- Carries an air-sampling pod above a drone's roof and leads its exhaust away forward.
- Datum: the pod's axis on the roof; y to the rear, z up, mm.
- Roof: four M3 threads at (±21, 17) and (±21, -25). A hood stands behind y = 25. The roof's front edge is at y = -45.
- Pod: flat underside at z = 39. A slit collar hangs from it to z = 23, 23 outside and 16.2 inside, with its mouth chamfered to 18, and its bore runs on up to z = 43.5. One M3 bolt crosses the collar along x at z = 28 and draws it shut.
- Exhaust: a stub of 8 diameter hangs at y = -44 down to z = 29. Its place may be off by a few tenths.
- The pod weighs 0.4 kg; 10 N in any direction at full thrust, about 46 above the collar's lower end.
- Rain. 30 a year.

Foot, column and air duct can be one piece if it is printed, and at 30 a year resin printing needs no mould for the crossing bores.

Resin is brittle, so I keep it in compression where the pod is clamped. A solid 16 mm peg stands in the collar, and the cross bolt only squeezes it. Its root has a 1 mm fillet. The bolt's 3.4 mm cross hole is the weakest section, and bending there is 10 x 41 / 257 = 1.6 MPa. The 24 mm column below gives the collar a shoulder to sit on.

The exhaust stub hangs free in a 9 mm bore, with 0.5 mm all round, so peg and stub never fight over position. From there an 11 mm bore runs forward in a 15 mm tube to y = -74, which is 29 mm past the roof's edge. Air leaves there and not against the pod. The riser round the stub ends at z = 38.5, which leaves 0.5 mm to the pod's underside. A riser up to z = 39 would have no gap, and a print that is a tenth too tall there would hold the collar off its shoulder. The stub still reaches 9.5 mm down into the riser.

The base is 52 x 52 x 4 mm, shifted 4 mm forward, which keeps it 3 mm off the hood. Two short round bosses stand on the duct's side.

CAD program (build123d, mm):

```python
"""Pod stand."""

from build123d import *

def four(x, y):
    return [(x, y), (-x, y), (-x, -y), (x, -y)]


M3_CLEAR = 3.2
CHAMFER = 0.5
STAND_H, STAND_T, STAND_BASE, STAND_SHIFT, COLUMN_D = 39, 4, (52, 52, 4), -4, 24
STAND_SCREWS = [(x, y + STAND_SHIFT) for x, y in four(21, 21)]
PEG_D = 16
PEG_L = 20
COLLAR_L = 16
CROSS_BOLT_Z = -11
OUTLET_D, OUTLET_BORE, OUTLET_Z, OUTLET_END, BRANCH_Y = 15, 11, 15, -74, -44
SIDE_BOSSES, SIDE_BOSS_D, SIDE_BOSS_L = [(BRANCH_Y, 26), (-29, OUTLET_Z)], 10, 10
STUB_D = 8
STUB_PLAY = 1
RISER_GAP = 0.5  # to the pod's underside, so that the pod sits on the shoulder alone
C = CHAMFER
UP = (Align.CENTER, Align.CENTER, Align.MIN)
CUT = Mode.SUBTRACT


def section(*points):
    """Half the section of a round piece, from (diameter, z) points."""
    with BuildSketch(Plane.XZ) as sketch:
        Polygon(*[(d / 2, z) for d, z in points], align=None)
    return sketch.sketch


shoulder = STAND_H - COLLAR_L
with BuildPart() as stand:
    with BuildSketch():
        with Locations((0, STAND_SHIFT)):
            RectangleRounded(*STAND_BASE)
    extrude(amount=STAND_T)
    revolve(section((0, 0), (COLUMN_D, 0), (COLUMN_D, shoulder), (PEG_D, shoulder), (PEG_D, shoulder + PEG_L - 1), (PEG_D - 2, shoulder + PEG_L), (0, shoulder + PEG_L)), Axis.Z)
    fillet(stand.edges().filter_by(GeomType.CIRCLE).filter_by_position(Axis.Z, shoulder - C, shoulder + C).sort_by(SortBy.RADIUS)[0], 1)
    with BuildSketch(Plane.XZ):
        with Locations((0, OUTLET_Z)):
            Circle(OUTLET_D / 2)
    extrude(amount=-OUTLET_END)
    with BuildSketch(Plane.YZ):
        with Locations(SIDE_BOSSES):
            Circle(SIDE_BOSS_D / 2)
    extrude(amount=-SIDE_BOSS_L)
    with Locations((0, BRANCH_Y, OUTLET_Z)):
        Cylinder(OUTLET_D / 2 - 0.5, STAND_H - RISER_GAP - OUTLET_Z, align=UP)
        Cylinder((STUB_D + STUB_PLAY) / 2, STAND_H, align=UP, mode=CUT)
    with BuildSketch(Plane.XZ.offset(-OUTLET_END)):
        with Locations((0, OUTLET_Z)):
            Circle(OUTLET_BORE / 2)
    extrude(amount=OUTLET_END - BRANCH_Y - OUTLET_D / 2, mode=CUT)
    with Locations(Plane.YZ.shift_origin((0, 0, STAND_H + CROSS_BOLT_Z))):
        Cylinder(M3_CLEAR / 2 + 0.1, COLUMN_D, mode=CUT)
    with Locations(STAND_SCREWS):
        Hole(M3_CLEAR / 2 + 0.1)

result = stand.part
```
